Two hydraulic legs of a motion platform meet at each corner, and this part carries the swivelling shafts of both. The shafts are level and parallel, 132 mm apart and 50 mm above the seat; the legs' forces act 58 mm in front of the part's front face. Each shaft runs in two separable angular-contact bearings. The front one is 80 mm outside and 20 mm wide, with its inner ring standing 1 mm out of the front face. The rear one is 68 mm outside and 19 mm wide, and ends 81 mm behind that face. Between them the shaft is 46 mm thick, but tapers down to that from 48.2 mm in the first 3 mm behind the front bearing. Behind the rear bearing it carries a 64 mm nut and a 67 mm cap. A leg pushes with up to 25.1 kN, which loads the front bearing with 40 kN and the rear one with 15 kN. The part must serve on the base and, upside down, under the platform, and go back to the same place after removal. Make 24 a year.

One solid block keeps both shafts parallel, so I mill it from C45 bar, 250 x 100 x 100 mm, and blacken it, which under a film of oil keeps off rust.

Each bore has a bearing seat at either end and a 50 mm waist between them, whose shoulders take the axial load. The rear seat lies deep inside, so a 69 mm relief, 18.5 mm deep, and a short taper let the bearing ring drop 19.9 mm before the press fit begins.

Six M12 screws hold the block. The outer ones stand 46 mm from a shaft's axis. Beside the 80 mm front seat their 13.5 mm holes would break into it, so the front row sits 35 mm back, next to the waist, where 14 mm of steel remains.

Two 10 mm pin holes in the seat bring the block back to its place. One has a shallow counterbore for the collar of a diamond pin, which allows for small errors in hole spacing. Two M8 threads on top take survey pads.

CAD program (CadQuery, mm):

```python
"""Joint block. Two swivel bores; the seat is at z = 0 and the front face at y = 0."""

import math
import cadquery as cq

HANDS = (1, -1)
M8_D, M8_PITCH, M8_CORE = 8, 1.25, 6.8  # core: tap drill or bore
DRILL_POINT = 118
EDGE_BREAK = 0.5


def lead_in(wide, narrow, depth):
    """A 20 degree taper from one bore into the next."""
    return (wide, depth), (narrow, depth + (wide - narrow) / 2 / math.tan(math.radians(20)))


BLOCK_W, BLOCK_D, BLOCK_H, BLOCK_EDGE = 250, 100, 100, 2
PAIR, BLOCK_GAP = 66, 58  # half the spacing of a pair of joints; joint centre to block
BEARINGS = {"Front bearing": (80, 20), "Rear bearing": (68, 19)}  # outside, width
PROUD, TIGHT = 1, 0.02  # an inner ring stands so far out of its outer ring; seats N7
(FRONT_SEAT, FRONT_T), (REAR_SEAT, REAR_T) = ((outside - TIGHT, width) for outside, width in BEARINGS.values())
SWIVEL_BORE = 50
NUT_Z = 139
FRONT_SUNK, REAR_SUNK = FRONT_T - PROUD, BLOCK_GAP + BLOCK_D - NUT_Z + REAR_T  # the outer rings' shoulders, from the block's faces
REAR_RELIEF = (69, 18.5)
REAR_LEAD_IN = lead_in(REAR_RELIEF[0], REAR_SEAT, REAR_RELIEF[1])
LEAD_IN = 0.5
BLOCK_SCREWS = [(x, -y) for x in (-112, 0, 112) for y in (35, 80)]
BLOCK_DOWELS = [(PAIR * k, -58) for k in HANDS]
DOWEL_D, DOWEL_DEPTH = 10, 14
COLLAR_RECESS = (14, 2.2)
DOWEL_SINK = 11
BLOCK_SCREW_D = 13.5
BLOCK_RECESS_D = 20
BLOCK_HEAD_SUNK = 18
DATUM_Y = -52
DATUM_TAPPED = 16


def turned(points):
    """A round piece along z, from (diameter, z) pairs."""
    points = [(0, points[0][1]), *points, (0, points[-1][1])]
    return (
        cq.Workplane("XZ")
        .polyline([(d / 2, z) for d, z in points])
        .close()
        .revolve(360, (0, 0), (0, 1))
    )


def drilled(points):
    """The room that a drill leaves, from (diameter, depth) pairs, with its point."""
    d, depth = points[-1]
    tip = depth + d / 2 / math.tan(math.radians(DRILL_POINT / 2))
    profile = [(0, 0), *points, (0, tip)]
    return (
        cq.Workplane("XZ")
        .polyline([(d / 2, z) for d, z in profile])
        .close()
        .revolve(360, (0, 0), (0, 1))
    )


block = (
    cq.Workplane("XY", origin=(0, -BLOCK_D, 0))
    .box(BLOCK_W, BLOCK_D, BLOCK_H, centered=(True, False, False))
    .faces(">Z").edges().chamfer(BLOCK_EDGE)
    .edges("|Z or <Z").chamfer(EDGE_BREAK)
)

# Screw holes, with the mouths of their recesses broken
block = (
    block.faces(">Z").workplane(origin=(0, 0, BLOCK_H))
    .pushPoints(BLOCK_SCREWS)
    .cboreHole(BLOCK_SCREW_D, BLOCK_RECESS_D, BLOCK_HEAD_SUNK)
    .faces(">Z").edges("%CIRCLE").chamfer(EDGE_BREAK)
)

# Swivel bores, from the front face
bore = turned([
    (FRONT_SEAT + 2 * LEAD_IN, 0),
    (FRONT_SEAT, LEAD_IN),
    (FRONT_SEAT, FRONT_SUNK),
    (SWIVEL_BORE, FRONT_SUNK),
    (SWIVEL_BORE, BLOCK_D - REAR_SUNK),
    (REAR_SEAT, BLOCK_D - REAR_SUNK),
    *((d, BLOCK_D - z) for d, z in reversed(REAR_LEAD_IN)),
    (REAR_RELIEF[0], BLOCK_D - LEAD_IN),
    (REAR_RELIEF[0] + 2 * LEAD_IN, BLOCK_D),
]).rotate((0, 0, 0), (1, 0, 0), 90)
for k in HANDS:
    block = block.cut(bore.translate((k * PAIR, 0, BLOCK_H / 2)))

# Dowel holes in the seat: one countersunk, one recessed for a collar
sunk_dowel = drilled([(DOWEL_SINK, 0), (DOWEL_D, (DOWEL_SINK - DOWEL_D) / 2), (DOWEL_D, DOWEL_DEPTH)])
collar_dowel = drilled([(COLLAR_RECESS[0], 0), COLLAR_RECESS, (DOWEL_D, COLLAR_RECESS[1]), (DOWEL_D, DOWEL_DEPTH)])
for (x, y), room in zip(BLOCK_DOWELS, (sunk_dowel, collar_dowel)):
    block = block.cut(room.translate((x, y, 0)))

# Tapped holes in the top
tapped = drilled([
    (M8_D, 0),
    (M8_D, DATUM_TAPPED),
    (M8_CORE, DATUM_TAPPED),
    (M8_CORE, round(DATUM_TAPPED + 2.5 * M8_PITCH)),
]).rotate((0, 0, 0), (1, 0, 0), 180)
for k in HANDS:
    block = block.cut(tapped.translate((PAIR * k, DATUM_Y, BLOCK_H)))

result = block
```
